The fixed outer ring of an orbital gear set. The rotor rolls round inside it, and oil fills the chambers between them.

- Rotor: 4.68 thick, needing 0.02 of side play. Its four tips reach 16.74 from its own centre, which circles 2 mm off the motor's axis. Its flanks are generated to roll on five round lobes of radius 6.75, centred at radius 21.5, with 0.01 of play.
- Plates on both sides are Ø60. The front one feeds the chambers through Ø5 holes at radius 20.5, at 54° and every 72°, midway between lobes.
- Oil must also pass straight through in two Ø7 ways at radius 21.5, at 18° and 162°.
- Three M8 screws clamp the stack at the same radius, at 90°, 234° and 306°, and hold the ring's angle within 0.3°.
- The rear joint takes an O-ring 54 × 1.5, whose groove drains to the 306° screw.
- Chamber pressure peaks at 225 bar. 3,000 a year.

Rolling contact on the lobes calls for hard steel right through, so I use 100Cr6. The disc is turned and drilled, its cavity broached, then it is hardened and ground flat to 4.7. The lobes are skimmed to size last, true to the screw holes. The profile goes straight through, as a broach needs.

Between the lobes the cavity is cut to radius 23. The rotor's tips reach 18.74 at most, so the Ø5 feed holes, which span radius 18 to 23, stay almost fully open. Fillets of R4 join lobes and wall. The 7 mm of ring outside the cavity, less its O-ring groove, has a section of 30.6 mm² and sees roughly 22.5 × 23 × 4.7 / 30.6 = 79 N/mm² at 225 bar.

All five through holes sit in the middle of the lobes, the only places with enough metal. A Ø8.2 screw hole keeps 2.6 to the running surface. The O-ring groove is 1.15 deep, with a notch into the 306° hole.

The part in build123d (millimetres):

```python
"""Stator."""

from math import cos, radians, sin
from build123d import *

BODY_D = 60
EDGE = 0.3
STATOR_T = 4.7
GLAND_D, GLAND_W, GLAND_H = 57.2, 2, 1.15  # face groove, 23% squeeze
VENT_W = 1.5  # a notch drains the groove along one tie screw
LOBES = 5
LOBE_PITCH_R = 21.5
LOBE_R = 6.75
CHAMBER_R, CHAMBER_FILLET = 23, 4
LOBE_ANGLES = [18 + 360 / LOBES * i for i in range(LOBES)]
TRANSFER_ANGLES = LOBE_ANGLES[0], LOBE_ANGLES[2]  # the two oilways
TIE_ANGLES = LOBE_ANGLES[1], LOBE_ANGLES[3], LOBE_ANGLES[4]
VENT_ANGLE = TIE_ANGLES[2]
TIE_HOLE_D = 8.2  # a close fit: the screws hold the ring's angle
TRANSFER_D = 7
UP = (Align.CENTER, Align.CENTER, Align.MIN)


def polar(r, angle):
    return r * cos(radians(angle)), r * sin(radians(angle))


def circle_of(r, angles):
    return [polar(r, a) for a in angles]


def stator_cavity():
    with BuildSketch() as cavity:
        Circle(CHAMBER_R)
        with Locations(circle_of(LOBE_PITCH_R, LOBE_ANGLES)):
            Circle(LOBE_R, mode=Mode.SUBTRACT)
        fillet(cavity.vertices(), CHAMBER_FILLET)
    return cavity.sketch


def gland():
    with BuildSketch() as ring:
        Circle(GLAND_D / 2)
        Circle(GLAND_D / 2 - GLAND_W, mode=Mode.SUBTRACT)
        with Locations(polar(GLAND_D / 2 - GLAND_W, VENT_ANGLE)):
            Rectangle(3, VENT_W, rotation=VENT_ANGLE)
    return ring.sketch


def disc(thickness):
    """The disc before its cavity is cut: tie and transfer holes, and an O-ring groove in the rear face."""
    with BuildPart() as body:
        Cylinder(BODY_D / 2, thickness, align=UP)
        chamfer(body.edges().filter_by(GeomType.CIRCLE), EDGE)
        with Locations(circle_of(LOBE_PITCH_R, TIE_ANGLES)):
            Hole(TIE_HOLE_D / 2)
        with Locations(circle_of(LOBE_PITCH_R, TRANSFER_ANGLES)):
            Hole(TRANSFER_D / 2)
        extrude(gland(), GLAND_H, mode=Mode.SUBTRACT)
    return body.part


with BuildPart() as stator:
    add(disc(STATOR_T))
    extrude(stator_cavity(), STATOR_T, dir=(0, 0, 1), mode=Mode.SUBTRACT)

result = stator.part
```
